Design a roller that turns the smooth back of a toothed belt through 85 degrees, onto a driven pulley whose flanges guide it. The belt is 30 mm wide, has steel cords, pulls with up to 1.6 kN and runs at 1.24 m/s; its back may not be bent round less than 100 mm diameter. The roller turns on a fixed pin with two 15 × 32 × 9 mm ball bearings, whose inner rings are held 16 mm apart by a sleeve, 34 mm over all. A stop lug, the pulley's flanges and a guide block come within 52, 52.4 and 52.5 mm of the axis. We need 600 a year for a dry, indoor machine.

The belt sets the diameter: 100 mm is the least its cords allow, and it leaves 2 mm to the stop lug, 2.4 mm to the pulley's flanges and 2.5 mm to the guide block. The pulley guides the belt, so the roller is a plain cylinder without flanges. Its 34 mm length matches the bearing stack and leaves 2 mm on each side of the belt, half of it chamfer.

Turned through 85 degrees, 1.6 kN presses with 2 × 1.6 × sin 42.5° = 2.2 kN, or 1.1 kN on each bearing. The outer rings turn with the roller, so they need a tight fit or they would creep; their seats are bored to 31.985 mm. A rib with a 28 mm bore stands between them and gives each ring a 2 mm shoulder.

Bar of 6061-T6 keeps the roller light and turns well, and on a dry, indoor machine it needs no coating. One seat is bored with the outside, the other after turning the piece round in soft jaws.

CAD program (CadQuery, mm):

```python
"""Idler roller."""

import cadquery as cq

HTD8 = dict(pitch=8, back=1.5, land=0.7, tooth=3.3, groove=(6, 3.5), idler=100)  # idler: the least diameter for the back of a belt with steel cords
IDLER_L = 34
BEARING_D = 32
BEARING_W = 9
BEARING_SEAT = BEARING_D - 0.015  # N7, for a turning outer ring


def turned(profile):
    """A solid of revolution about z through (radius, z) corners."""
    return cq.Workplane("XZ").polyline(profile).close().revolve(360, (0, 0), (0, 1))


belt = HTD8

r, seat, rib = belt["idler"] / 2, BEARING_SEAT / 2, BEARING_D / 2 - 2
# seats for two 6002 bearings
roller = turned([(seat + 0.5, 0), (r - 1, 0), (r, 1), (r, IDLER_L - 1), (r - 1, IDLER_L), (seat + 0.5, IDLER_L), (seat, IDLER_L - 0.5),
                 (seat, IDLER_L - BEARING_W), (rib, IDLER_L - BEARING_W), (rib, BEARING_W), (seat, BEARING_W), (seat, 0.5)])

result = roller
```
